Between a 380 °C hotplate and its painted housing, this part must hold back radiant heat and throw drips clear. Taking its upper face as datum, the plate's rim ends 3.5 mm above at 136.2 mm diameter and drips from there; the housing's 94 mm seat lies 15.5 mm below and its deck 19.5 mm below. A 62 mm fan, 5 mm below, blows outward across the deck. Four M4 studs at (±36.5, ±36.5) mm pass through, moving out 0.3 mm when hot, with 9 mm posts above and below that clamp the part with 52 N each, or about 77 N under a centred 10 kg vessel. A fifth stud passes at (−22, 31), and 8 mm ceramic bushes at (±38, 0). A magnet rotor, 48 mm along x by 25.4 mm, turns 1 mm above and must pass through at assembly. Yearly need: 10,000.

A bright surface takes up and gives off little radiant heat, so the shield is polished stainless steel 304, which keeps its shine in spills and heat. The posts clamp it flat and it carries nothing else across its span, so 0.5 mm is enough.

It is drawn as a dish with a 127 mm top and a skirt flared by 26 degrees. At 12 mm deep the skirt reaches 138.7 mm diameter, so drips from the plate land on it and leave well outside the seat. It ends 7.5 mm above the deck, which leaves the fan's air a way out. The flare and the 2 mm edge radius also suit drawing.

The rotor passes a 52 x 29 mm opening with about 2 mm a side. Stud holes are 5 mm, 0.5 mm a side against 0.3 mm of movement. The bushes have 10 mm holes and never touch the hot sheet.

CAD program (OpenSCAD, mm):

```openscad
// Heat shield.

$fn = 240;

eps = 0.01;

SIDES = [-1, 1];
POSTS = [for (x = SIDES, y = SIDES) [x * 36.5, y * 36.5]];
WIRE_WAYS = [for (s = SIDES) [s * 38, 0]];  // mains on the left, sensors on the right
LEAD_HOLE = 10;
PLATE_EARTH = [-22, 31];
STUDS = concat(POSTS, [PLATE_EARTH]);
STUD_HOLE = 5;
SHIELD_D = 127;
SHIELD_H = 12;
SHIELD_T = 0.5;
SHIELD_R = 2;
SHIELD_FLARE = 26;
SHIELD_SLOT = [52, 29];  // passes over the magnet carrier
SLOT_R = 2;

// A solid upturned dish whose top lies on z = 0.
module dish(top_d, height, flare, radius) {
    steps = 16;
    arc_x = top_d / 2 - radius * tan(45 - flare / 2);
    rotate_extrude()
        polygon(concat(
            [[0, -height], [top_d / 2 + height * tan(flare), -height]],
            [for (i = [0:steps])
                let (a = flare + (90 - flare) * i / steps)
                [arc_x + radius * cos(a), radius * (sin(a) - 1)]],
            [[0, 0]]
        ));
}

module dish_inside(top_d, height, flare, radius, t) {
    translate([0, 0, -t])
        dish(top_d - 2 * t * tan(45 - flare / 2), height, flare, radius - t);
}

module openings() {
    offset(r = SLOT_R)
        square([SHIELD_SLOT[0] - 2 * SLOT_R, SHIELD_SLOT[1] - 2 * SLOT_R], center = true);
    for (p = STUDS)
        translate(p) circle(d = STUD_HOLE);
    for (p = WIRE_WAYS)
        translate(p) circle(d = LEAD_HOLE);
}

module shield() {
    difference() {
        dish(SHIELD_D, SHIELD_H, SHIELD_FLARE, SHIELD_R);
        dish_inside(SHIELD_D, SHIELD_H, SHIELD_FLARE, SHIELD_R, SHIELD_T);
        translate([0, 0, -SHIELD_T - eps])
            linear_extrude(SHIELD_T + 2 * eps)
                openings();
    }
}

shield();
```
